This tray holds the two 10.8 kg batteries of a small driverless cart. They lie end to end across the cart, each 197 mm across, 162 mm along and 132 mm high, and must slide out to either side through an opening between rails, from 226 to 391 mm above the floor; the lower rails' inner faces stand 216 mm from the centre line.

Measured from the batteries' middle, two 28 mm cross pipes carry the tray, 90 mm ahead and 33 mm behind, with their axes 162 mm above the floor. Each is held by two clips with M4 screws, 24 mm behind its axis and 185 mm to each side. A hold-down bar pulls on M6 rods 203 mm to each side. A fuse holder sits 98 mm behind and 127 mm to the left, with M4 screws 29 mm to each side of its middle. Indoor use, 300 a year.

The pipes lie below the rails, but the batteries must pass over them. So the tray is a floor on four legs: it stands 54 mm above the pipes' tops, its underside 230 mm above the floor, 4 mm higher than the rails.

Everything comes from one blank of 2 mm DC01, laser-cut and bent, then powder-coated; at 300 a year that needs no tool. Lips 25 mm high run along front and rear, 166 mm apart inside for the 162 mm batteries. The ends stay open, so a battery slides out once the bar and the rod on its side are off.

A 32 mm tongue at each end reaches out to 213 mm and takes the nut for a hold-down rod, still clear of the rail. On the rear side the lip is interrupted and the floor runs on as a shelf for the fuse. The feet carry the nuts for the clips' screws. Two 110 mm windows open the floor under the batteries.

The part in CadQuery (millimetres):

```python
"""Battery tray."""

import cadquery as cq

PIPE_D = 28
LOW_Z = 212
TRAY_PIPE_X = (372, 495)
CROSS_DROP = 50
TRAY_PIPE_Z = LOW_Z - CROSS_DROP
PIPE_R = PIPE_D / 2
CLIP_HOLE_AT = 24
BATTERY = (132, 197, 162)
TRAY_X, TRAY_Z = 462, LOW_Z + PIPE_R + 4  # the batteries lie on their sides above the lower rails, with 27 mm for fingers over them
TRAY_T, TRAY_W, TRAY_H, TRAY_HALF, TRAY_TONGUE, TIE_Y = 2, 170, 25, 213, 32, 203
LEG_Y, LEG_FOOT, TRAY_CLIP_Y, TRAY_WINDOW = 170, 26, 185, 110
FUSE_AT = (98, -127)
FUSE = (20, 46, 22)
FUSE_SCREW = 29
CLINCH = {4: (5.4, 7.9, 2), 5: (6.4, 8.7, 2), 6: (8.7, 11, 4)}  # hole, body, height
SIDES = (-1, 1)

TRAY_SCREWS = [(x + CLIP_HOLE_AT - TRAY_X, s * TRAY_CLIP_Y) for x in TRAY_PIPE_X for s in SIDES]
FUSE_SCREWS = [(FUSE_AT[0], FUSE_AT[1] + s * FUSE_SCREW) for s in SIDES]


def make_battery_tray():
    """Open at both ends, on four legs that stand on the tray pipes; z = 0 is the underside of its floor."""
    sole = TRAY_PIPE_Z + PIPE_R - TRAY_Z
    leg, toe, end = LEG_Y - TRAY_T, LEG_Y + LEG_FOOT, LEG_Y - 3 * TRAY_T
    hip, ankle, flat = -4 * TRAY_T, sole + 4 * TRAY_T, TRAY_W / 2 - 3 * TRAY_T
    front, rear = (x - TRAY_X - 10 for x in TRAY_PIPE_X)
    shelf = FUSE_SCREW + 8

    # legs: a bent sheet, cut to the outline of the legs seen from the side
    section = [(leg, 0), (leg, sole), (toe, sole), (toe, sole + TRAY_T), (LEG_Y, sole + TRAY_T), (LEG_Y, TRAY_T)]
    inner = [(leg, 0), (LEG_Y, sole + TRAY_T)]
    outer = [(leg, sole), (LEG_Y, TRAY_T)]

    def at(edge):
        centre = edge.Center()
        return round(abs(centre.y), 3), round(centre.z, 3)

    legs = (
        cq.Workplane("YZ")
        .polyline(section + [(-y, z) for y, z in reversed(section)])
        .close()
        .extrude(TRAY_W, both=True)
    )
    legs = legs.edges("|X").filter(lambda e: at(e) in inner).fillet(TRAY_T)
    legs = legs.edges("|X").filter(lambda e: at(e) in outer).fillet(2 * TRAY_T)
    leg_outlines = (
        cq.Workplane("XZ")
        .polyline([
            (front, sole), (front + 46, sole), (front + 46, ankle), (46 - flat, hip),
            (46 - flat, TRAY_T), (-flat, TRAY_T), (-flat, hip), (front, ankle),
        ])
        .close()
        .polyline([(rear, sole), (rear + 46, sole), (rear + 46, TRAY_T), (rear, TRAY_T)])
        .close()
        .extrude(toe, both=True)
    )
    legs = legs.intersect(leg_outlines)

    # floor and side walls
    inside = (
        cq.Workplane(origin=(0, 0, TRAY_T))
        .box(TRAY_W - 2 * TRAY_T, 2 * end, TRAY_H, centered=(True, True, False))
        .edges("|Y and <Z")
        .fillet(TRAY_T)
    )
    tray = (
        cq.Workplane()
        .box(TRAY_W, 2 * end, TRAY_H, centered=(True, True, False))
        .edges("|Y and <Z")
        .fillet(2 * TRAY_T)
        .cut(inside)
    )

    # gap in the wall and shelf for the fuse
    fuse_plane = cq.Workplane(origin=(flat, FUSE_AT[1], 0))
    tray = tray.cut(fuse_plane.box(TRAY_H, 2 * shelf + 4 * TRAY_T, TRAY_H, centered=(False, True, False)))
    tray = tray.union(
        fuse_plane.box(FUSE_AT[0] + FUSE[0] / 2 + 2 - flat, 2 * shelf, TRAY_T, centered=(False, True, False))
    )

    tongue = (
        cq.Workplane()
        .box(TRAY_TONGUE, 2 * TRAY_HALF, TRAY_T, centered=(True, True, False))
        .edges("|Z")
        .fillet(4)
    )
    windows = (
        cq.Workplane()
        .pushPoints([(0, s * BATTERY[1] / 2.5) for s in SIDES])
        .rect(TRAY_WINDOW, TRAY_WINDOW)
        .extrude(TRAY_T)
        .edges("|Z")
        .fillet(20)
    )
    tray = tray.union(legs).union(tongue).cut(windows)

    # screw and tie holes
    fuse_holes = cq.Workplane().pushPoints(FUSE_SCREWS).circle(CLINCH[4][0] / 2).extrude(TRAY_T)
    tie_holes = cq.Workplane().pushPoints([(0, s * TIE_Y) for s in SIDES]).circle(CLINCH[6][0] / 2).extrude(TRAY_T)
    foot_holes = (
        cq.Workplane(origin=(0, 0, sole))
        .pushPoints(TRAY_SCREWS)
        .circle(CLINCH[4][0] / 2)
        .extrude(TRAY_T)
    )
    return tray.cut(fuse_holes).cut(tie_holes).cut(foot_holes)


result = make_battery_tray()
```
